A gas spring helps lift a robot's upper arm. One end of it swings on this pin, which sits in a fork in the arm's foot.

Requirements, with depths measured from the floor of the pocket where the pin enters:
- Fork: reamed Ø20 through the outer cheek (0 to 26 mm, with a 0.5 mm chamfer at its mouth) and the inner cheek (86 to 109 mm, blind to access).
- Entry pocket: Ø53, 8 mm deep.
- Between the cheeks, the spring's eye runs on two drawn-cup needle bearings for a Ø20 shaft, 20 mm wide, centred at 40 and 72 mm.
- Load 3 kN across the pin, swinging through up to 100° in a cycle.
- An M8 set screw reaches the pin from below, 12 mm deep.
- It must come out from the entry side when the spring is changed.
- 150 a year.

Needles without an inner ring run straight on the pin, so its surface is a raceway. That calls for bearing steel, turned, induction-hardened along the shank and ground to Ø19.98.

Strength is no difficulty. Each bearing passes on 1.5 kN about 14 mm from its cheek, which bends the pin to 1,500 × 14 / 785 = 27 MPa.

The shank is 108 mm long, so it fills both cheeks, and a 2 mm lead helps it find the inner one. A head of Ø52 × 8 stops it in the pocket and lies flush with the surface.

A groove of Ø17, 8.5 mm wide, receives the M8 screw 12 mm under the head. It keeps the pin from creeping out, and it lies inside the outer cheek, clear of the needles. An M8 thread in the head takes a puller, since nothing can push from the far end.

The model, in build123d:

```python
"""Foot pin. z = 0 is the head's underside, which rests on the pocket's floor; the shank runs to -z, so a depth of 12 is z = -12.

FOOT_PIN_Y and LOCK_Y are places along the pin's axis in the robot, where the pocket's floor is at 196.
"""

import math
from collections import namedtuple
from build123d import *

UP = (0, 0, 1)
FAR = (0, 1, 0)
FRONT = (1, 0, 0)
PITCH = {3: 0.5, 4: 0.7, 5: 0.8, 6: 1, 8: 1.25, 10: 1.5, 12: 1.75}
POINT = 0.3  # a 118 degree drill's point, in diameters
GAUGE = 4  # a blind reamed hole up to this size is drilled 0.5 deeper than it is reamed, a larger one 1
EYE_BORE, FOOT_PIN_HEAD, FOOT_PIN_Y = 20, (52, 8), (88, 204)
NEEDLE_FIT = 0.02
LOCK_Y = 184
LOCK_GROOVE = (17, 8.5)


def facing(at, way, turn=0):
    """A place whose z points along way."""
    square = FRONT if abs(way[0]) < 1e-6 else FAR if abs(way[1]) < 1e-6 else UP
    return Location(Plane(at, square, way)) * Rot(0, 0, turn)


def bend_points(before, at, after, r):
    """Start, middle and end of the arc of radius r that rounds a corner."""
    a, b = (before - at).normalized(), (after - at).normalized()
    half = math.radians(a.get_angle(b)) / 2
    return at + a * (r / math.tan(half)), at + (a + b).normalized() * (r / math.sin(half) - r), at + b * (r / math.tan(half))


def outline(*points):
    """A face through corners (u, v), or (u, v, radius) where they are rounded."""
    at = [Vector(p[0], p[1]) for p in points]
    bends = [bend_points(at[k - 1], at[k], at[(k + 1) % len(at)], p[2]) if len(p) > 2 and p[2] else (at[k],) for k, p in enumerate(points)]
    edges = []
    for bend, following in zip(bends, bends[1:] + bends[:1]):
        if len(bend) == 3:
            edges.append(Edge.make_three_point_arc(*bend))
        if (following[0] - bend[-1]).length > 1e-6:
            edges.append(Edge.make_line(bend[-1], following[0]))
    face = Face(Wire(edges))
    return face if face.normal_at().Z > 0 else -face


def spun(profile, place=Location(), mode=Mode.ADD):
    """Revolves a profile (radius, z) about a place's z axis."""
    revolve(place * (Plane.XZ * outline(*profile)), Axis.Z.located(place), mode=mode)


def sleeve(r0, r1, z0, z1, place=Location(), mode=Mode.ADD):
    spun([(r0, z0), (r1, z0), (r1, z1), (r0, z1)], place, mode)


Holes = namedtuple("Holes", "name kind way spots d depth through lead pitch", defaults=[0])  # way: out of the face that they enter


def tapped(name, way, spots, m, depth, through=False, pitch=None):
    return Holes(name, "tap", way, spots, m, depth, through, 0, pitch or PITCH[m])


def pilot_hole(holes):
    """Diameter and full depth of the drilled hole under a thread or a reamer."""
    if holes.kind == "tap":
        return round(holes.d - holes.pitch + 0.001, 1), holes.depth + (0 if holes.through else 3 * holes.pitch)
    return round(holes.d - 0.2, 1) if holes.d <= 13 else holes.d - 0.5, holes.depth + (0 if holes.through else 1 if holes.d > GAUGE else 0.5)


def cut_holes(groups):
    for holes in groups:
        r, deep, lead = holes.d / 2, holes.depth, holes.lead
        profile = [(0, 0), *([(r + lead, 0), (r, -lead)] if lead else [(r, 0)]), (r, -deep)]
        if holes.kind == "cone":
            profile = [(0, 0), (r, 0), (0, -deep)]
        elif holes.through or holes.kind in ("sink", "bore"):
            profile += [(0, -deep)]
        elif holes.kind == "drill":
            profile += [(0, -deep - POINT * holes.d)]
        else:
            d, full = pilot_hole(holes)
            profile += [(d / 2, -deep), (d / 2, -full), (0, -full - POINT * d)]
        tool = Solid.revolve(Plane.XZ * outline(*profile), 360, Axis.Z)
        with Locations(*[facing(spot, holes.way) for spot in holes.spots]):
            add(tool, mode=Mode.SUBTRACT)


FOOT_PIN_L = FOOT_PIN_Y[1] - FOOT_PIN_HEAD[1] - FOOT_PIN_Y[0]


def foot_pin_profile():
    r, (d, t) = (EYE_BORE - NEEDLE_FIT) / 2, FOOT_PIN_HEAD
    return [(0, -FOOT_PIN_L), (r - 1, -FOOT_PIN_L), (r, 2 - FOOT_PIN_L), (r, 0, 0.5), (d / 2, 0), (d / 2, t - 1), (d / 2 - 1, t), (0, t)]


LOCK_Z = [LOCK_Y - FOOT_PIN_Y[1] + FOOT_PIN_HEAD[1] + k * LOCK_GROOVE[1] / 2 for k in (-1, 1)]
FOOT_PIN_PULLER = tapped("puller", UP, [(0, 0, FOOT_PIN_HEAD[1])], 8, 14)  # draws the pin when the gas spring is changed

with BuildPart() as pin:
    spun(foot_pin_profile())
    sleeve(LOCK_GROOVE[0] / 2, EYE_BORE, *LOCK_Z, mode=Mode.SUBTRACT)
    cut_holes([FOOT_PIN_PULLER])

result = pin.part
```
